Needed 3,000 times a year, this cover shields a motor's 50 mm encoder from coolant and carries its cable socket. Measured from its front face, it fits over a 64.9 mm register 5 mm long, takes an equal register of a lid at its rear, and clears the encoder, plug and wires up to 41 mm; three M4 screws on an 80 mm circle, at 15, 135 and 255 degrees, run through from the lid to the shield in front. The socket points outward at 67.5 degrees, 26.5 mm from the front face, with its seat 40 mm from the axis, a 19.8 mm body that reaches 4 mm inward, a 26 mm square flange and four M2.5 screws on a 19.8 mm square; all joints must meet IP65.

Everything but the socket's holes runs straight through, so the cover is sawn from an extruded 6063-T6 section and needs no casting die. At 46 mm long it leaves 41 mm for the encoder and 5 mm for the lid's register.

One 65 mm bore serves both registers with 0.1 mm of play, and its chamfered ends lead the O-rings in. An extruded bore is neither true nor smooth enough for that, so the section is extruded with a 63 mm bore, which is turned out to 65 mm after sawing. The round wall is 3 mm thick. Three ribs, 9 mm wide, carry the long screws outside the sealed bore, so their holes need no seals.

A 27 mm wide flat pad, extruded with the rest, brings the socket's seat out to 40 mm. Its M2.5 holes are blind and stop about 1.5 mm short of the bore, so water cannot pass along the threads.

CAD program (CadQuery, mm):

```python
"""Encoder cover."""

from math import cos, hypot, radians, sin
import cadquery as cq

PITCH = {2.5: 0.45, 3: 0.5, 4: 0.7, 6: 1, 12: 1.75}
CLEARANCE = {2.5: 2.9, 3: 3.4, 4: 4.5, 6: 6.6}
COVER_D, COVER_L, COVER_PCD, COVER_RIB_D, COVER_RIBS, COVER_RIB_ANGLE = 71, 46, 80, 9, 3, 135
COVER_BORE_D = 65
PAD_ANGLE, PAD_R, PAD_Z = 67.5, 40, 26.5
PAD_W, PAD_HOLE_D, PAD_SCREWS = 27, 20, 19.8  # flange of an M23 socket


def polar(radius, angle):
    return radius * cos(radians(angle)), radius * sin(radians(angle))


PAD = cq.Plane(origin=(*polar(PAD_R, PAD_ANGLE), PAD_Z), xDir=(0, 0, 1), normal=(*polar(1, PAD_ANGLE), 0))


def drill_depth(size, thread):
    return thread + 2 * PITCH[size]


def ribbed_body():
    """The body of the cover, with three screw ribs."""
    ribs = (
        cq.Workplane("XY")
        .polarArray(COVER_PCD / 2 - 4, COVER_RIB_ANGLE, 360, COVER_RIBS)
        .slot2D(8 + COVER_RIB_D, COVER_RIB_D)
        .extrude(COVER_L)
    )
    return (
        cq.Workplane("XY")
        .circle(COVER_D / 2)
        .extrude(COVER_L)
        .union(ribs)
        .edges("|Z")
        .filter(lambda e: abs(hypot(e.Center().x, e.Center().y) - COVER_D / 2) < 1e-4 and abs(e.Center().y) > 1)
        .fillet(2)
    )


def receptacle_pad():
    """A pad for the encoder's receptacle."""
    front = COVER_D / 2 - 8
    return (
        cq.Workplane("XY")
        .box(PAD_R - front, PAD_W, COVER_L, centered=(False, True, False))
        .translate((front, 0, 0))
        .edges("|Z and >X")
        .fillet(1.5)
        .rotate((0, 0, 0), (0, 0, 1), PAD_ANGLE)
    )


COVER_BORE = [(COVER_BORE_D / 2 + 0.4, COVER_L), (COVER_BORE_D / 2, COVER_L - 1), (COVER_BORE_D / 2, 1), (COVER_BORE_D / 2 + 0.4, 0)]
PAD_THREAD = 6.3

bore = (
    cq.Workplane("XZ")
    .polyline([(0, COVER_L), *COVER_BORE, (0, 0)])
    .close()
    .revolve(360, (0, 0, 0), (0, 1, 0))
)

cover = (
    ribbed_body()
    .union(receptacle_pad())
    .cut(bore)
    .copyWorkplane(cq.Workplane("XY"))
    .polarArray(COVER_PCD / 2, COVER_RIB_ANGLE, 360, COVER_RIBS)
    .circle(CLEARANCE[4] / 2)
    .cutBlind(COVER_L)
)

# Holes of the pad
cover = (
    cover.copyWorkplane(cq.Workplane(PAD))
    .pushPoints([(0, 0)])
    .circle(PAD_HOLE_D / 2)
    .cutBlind(-14)
    .rarray(PAD_SCREWS, PAD_SCREWS, 2, 2)
    .circle(2.5 / 2)
    .cutBlind(-PAD_THREAD)
    .rarray(PAD_SCREWS, PAD_SCREWS, 2, 2)
    .circle((2.5 - PITCH[2.5]) / 2)
    .cutBlind(-drill_depth(2.5, PAD_THREAD))
)

result = cover
```
